The frame of a braille plate embosser, ten a year for indoor use, holds a stamp head above and a pin unit below against a 3 kN blow 18 times a second. With x from the stamp and heights from the floor, the crankshaft lies at 1,211 between two bearing plates doweled at x ±52, over a ram guide 56 wide from 1,083 to 1,133; the crank needs 25 radius, and a 20 mm adjusting screw stands on the axis, its nuts bearing at 955 and 883. The plate and its carriage sweep from x -267 to 312, up to 1,064; table arms bolt to both faces at x ±358, heights 876 and 932, with a dowel between them at 904, feet at x ±335, height 852, guard bars at x ±110 and ±264, height 1,098, the X motor bracket at x -232 ±18, height 938, its idler at x 328, height 988, a plug strip on the lower beam, an M4 earth screw in that beam's underside at x -255, and an M16 eye on top. The head sensor's cable passes through at x 26, height 1,264.

The head and the pin unit push apart with 3 kN, so I join them in one closed plate. No bolted joint lies between bridge, posts and lower beam.

The throat is 632 mm wide and runs from 955 to 1,078 mm, which clears the carriage by 4 mm on the right and keeps the frame symmetrical. The posts are 59 mm wide. The lower beam is 72 mm deep and loses 20 mm of its 49 mm thickness to the screw's bore. Even simply supported, it sees 3,000 x 632 / 4 / 25,000 = 19 MPa.

A slot takes the ram guide, and a wider pocket clears the crank. Above that pocket, 65 mm of steel closes the bridge, less the eye's 35 mm deep hole in the middle. Two triangular windows save about 7 kg.

S235 plate is flame-cut with 3 mm of stock, ground on both faces to 49 mm and milled all round. The screw's bore is set out from the rear face and the head's dowel holes, so stamp and pins line up. Paint follows, with the bores, the ram guide's slot, the threads, the earth screw's seat and every face that a part bears on masked: a coat would jam the adjusting screw and shift the head.

The model, in build123d:

```python
"""Frame. Bridge, posts and lower beam in one plate, so that the blow stays inside it. Origin: on the floor under the stamp."""

import math
from build123d import *

UP = (0, 0, 1)
DOWN = (0, 0, -1)
FORE = (0, -1, 0)
AFT = (0, 1, 0)
SIDES = (-1, 1)
PITCH = {3: 0.5, 4: 0.7, 5: 0.8, 6: 1, 8: 1.25, 10: 1.5, 12: 1.75, 16: 2, 20: 2}
CLEAR = {3: 3.4, 4: 4.5, 5: 5.5, 6: 6.6, 8: 9, 10: 11, 12: 13.5}
COUNTERBORE = {3: 6.5, 4: 8.2, 5: 10.2, 6: 11.5, 8: 15}
LEAD_IN, PRESS, SLIP = 0.5, 0.02, 0.03  # a seat is PRESS under what is pressed into it, a spigot SLIP under its seat
AXIS_Y, FRAME_T, FRAME_W, FRAME_Z, FRAME_TOP = 320, 49, 750, 852, 1315  # both faces are ground from plate 50, and die and pins are set out from them
FRONT_Y = AXIS_Y - FRAME_T / 2
ROOF_ANGLE, ROOF_X, ROOF_R, EAVE_R, INNER_R = 30, 61, 60, 80, 11
ROOF_SLOPE = math.tan(math.radians(ROOF_ANGLE))
FOOT_X, BEAM_Z, THROAT_X, THROAT_Z, THROAT_TOP = 300, 883, 316, 955, 1078
WINDOW_X, WINDOW_Z, WINDOW_APEX = 80, 1140, 1244
GUIDE_W, CRANK_ROOM, TOOLING_HOLE = 56, (66, 1105, 1250), (5, 10)
BAR_X = 335
FOOT_SCREW_X = 18
MEMBER_X = 358
MEMBER_SCREW_ZS = (876, 932)
MEMBER_DOWEL_Z, DOWEL = sum(MEMBER_SCREW_ZS) / 2, (6, 20)
STRIP_SCREWS = [(-315, 878), (-19, 901), (19, 901), (315, 878)]
FRAME_EARTH = (-255, FRONT_Y + 8, BEAM_Z)
X_BELT_Z = 988
X_MOTOR_X = -232
X_SPAN = 560
X_BRACKET_SCREW = (18, 938)
SHAFT_Z = 1211
PLATE_SCREWS = [(s * x, z) for x, z in ((52, 1108), (19, 1298)) for s in SIDES]
HOUSING_SCREWS = [(s * 52, z) for z in (1165, 1255) for s in SIDES]
HEAD_DOWELS = [(s * 52, SHAFT_Z) for s in SIDES]
HEAD_CABLE = (26, 1264)
LIFT_D = 20
CROSSBAR_Z = 1098
CROSSBAR_SCREW_XS = (110, 264)


def at(point, way=UP):
    """A place whose z axis points along way."""
    return Location(Plane(point, z_dir=way))


def outline(*corners):
    """A sketch through the corners (x, y) or (x, y, radius)."""
    with BuildSketch() as sketch:
        Polygon(*[corner[:2] for corner in corners], align=None)
        for x, y, *radius in corners:
            if radius:
                fillet(sketch.vertices().sort_by_distance((x, y, 0))[0], radius[0])
    return sketch.sketch


def mirrored(*corners):
    """The right half of an outline, completed by its left half."""
    return [*corners, *[(-x, *rest) for x, *rest in corners[::-1]]]


def square(x0, x1, y0, y1, radius=0):
    return [(x, y, radius)[:3 if radius else 2] for x, y in ((x0, y0), (x1, y0), (x1, y1), (x0, y1))]


def prism(axis, corners, start, end, mode=Mode.ADD):
    """Extrudes an outline along an axis; its corners are (y, z) along x, (x, z) along y and (x, y) along z."""
    plane = {"x": Plane.YZ.offset(start), "y": Plane.XZ.offset(-end), "z": Plane.XY.offset(start)}[axis]
    extrude(plane * outline(*corners), amount=end - start, dir=plane.z_dir, mode=mode)


def block(x0, x1, y0, y1, z0, z1, mode=Mode.ADD):
    with Locations(((x0 + x1) / 2, (y0 + y1) / 2, (z0 + z1) / 2)):
        Box(abs(x1 - x0), abs(y1 - y0), abs(z1 - z0), mode=mode)


def holes(points, d, depth, way=UP):
    """Plain holes; way points out of the face that they start in."""
    with Locations(*[at(p, way) for p in points]):
        Cylinder(d / 2, depth, align=(Align.CENTER, Align.CENTER, Align.MAX), mode=Mode.SUBTRACT)


def sunk(points, d, rim, way=UP):
    """A 90 degree countersink or lead-in, from diameter rim down to d."""
    with Locations(*[at(p, way) for p in points]):
        Cone(d / 2, rim / 2, (rim - d) / 2, align=(Align.CENTER, Align.CENTER, Align.MAX), mode=Mode.SUBTRACT)


def tapped(points, m, depth, way=UP):
    """Blind threads, drilled two pitches deeper."""
    holes(points, m, depth, way)
    holes(points, round(m - PITCH[m], 1), depth + 2 * PITCH[m], way)


def counterbored(points, m, depth, sink, way=UP):
    holes(points, CLEAR[m], depth, way)
    holes(points, COUNTERBORE[m], sink, way)


def on_y(y, points):
    return [(x, y, z) for x, z in points]


FOOT_SCREWS = [(s * BAR_X + k * FOOT_SCREW_X, AXIS_Y) for s in SIDES for k in SIDES]
MEMBER_SCREWS = [(s * MEMBER_X, z) for s in SIDES for z in MEMBER_SCREW_ZS]
MEMBER_DOWELS = [(s * MEMBER_X, MEMBER_DOWEL_Z) for s in SIDES]
CROSSBAR_SCREWS = [(s * x, CROSSBAR_Z) for s in SIDES for x in CROSSBAR_SCREW_XS]
X_BRACKET_SCREWS = [(X_MOTOR_X + s * X_BRACKET_SCREW[0], X_BRACKET_SCREW[1]) for s in SIDES]
X_IDLER = (X_MOTOR_X + X_SPAN, X_BELT_Z)

w, t = FRAME_W / 2, FRAME_T / 2
with BuildPart() as frame:
    prism("y", mirrored((FOOT_X, BEAM_Z, 16), (FOOT_X, FRAME_Z), (w, FRAME_Z), (w, FRAME_TOP - (w - ROOF_X) * ROOF_SLOPE, EAVE_R), (ROOF_X, FRAME_TOP, ROOF_R)), -t, t)
    for s in SIDES:
        tip = WINDOW_X + (WINDOW_APEX - WINDOW_Z) / ROOF_SLOPE
        prism("y", [(s * WINDOW_X, WINDOW_Z, INNER_R), (s * tip, WINDOW_Z, INNER_R), (s * WINDOW_X, WINDOW_APEX, INNER_R)], -t, t, Mode.SUBTRACT)
    prism("y", square(-THROAT_X, THROAT_X, THROAT_Z, THROAT_TOP, INNER_R), -t, t, Mode.SUBTRACT)
    block(-GUIDE_W / 2, GUIDE_W / 2, -t, t, THROAT_TOP - 1, SHAFT_Z, Mode.SUBTRACT)
    prism("y", square(-CRANK_ROOM[0] / 2, CRANK_ROOM[0] / 2, *CRANK_ROOM[1:], INNER_R), -t, t, Mode.SUBTRACT)
    counterbored(on_y(-t, PLATE_SCREWS), 8, FRAME_T, 9, FORE)
    counterbored(on_y(-t, STRIP_SCREWS), 8, FRAME_T, 9, FORE)
    holes(on_y(-t, CROSSBAR_SCREWS + [HEAD_CABLE]), CLEAR[6], FRAME_T, FORE)
    tapped(on_y(-t, HOUSING_SCREWS + X_BRACKET_SCREWS), 6, 15, FORE)
    tapped(on_y(-t, [X_IDLER]), 8, 16, FORE)
    holes(on_y(-t, HEAD_DOWELS + MEMBER_DOWELS), DOWEL[0] - PRESS, FRAME_T, FORE)
    for y, way in ((-t, FORE), (t, AFT)):
        tapped(on_y(y, MEMBER_SCREWS), 8, 13, way)
        sunk(on_y(y, HEAD_DOWELS + MEMBER_DOWELS), DOWEL[0] - PRESS, DOWEL[0] + 2 * LEAD_IN, way)
    tapped([(x, 0, FRAME_Z) for x, y in FOOT_SCREWS], 8, 12, DOWN)
    tapped([Vector(FRAME_EARTH) - (0, AXIS_Y, 0)], 4, 8, DOWN)
    tapped([(0, 0, FRAME_TOP)], 16, 31)
    holes([(0, -t, PLATE_SCREWS[-1][1])], *TOOLING_HOLE, FORE)
    holes([(0, 0, BEAM_Z)], LIFT_D + SLIP, THROAT_Z - BEAM_Z, DOWN)

result = frame.part
```
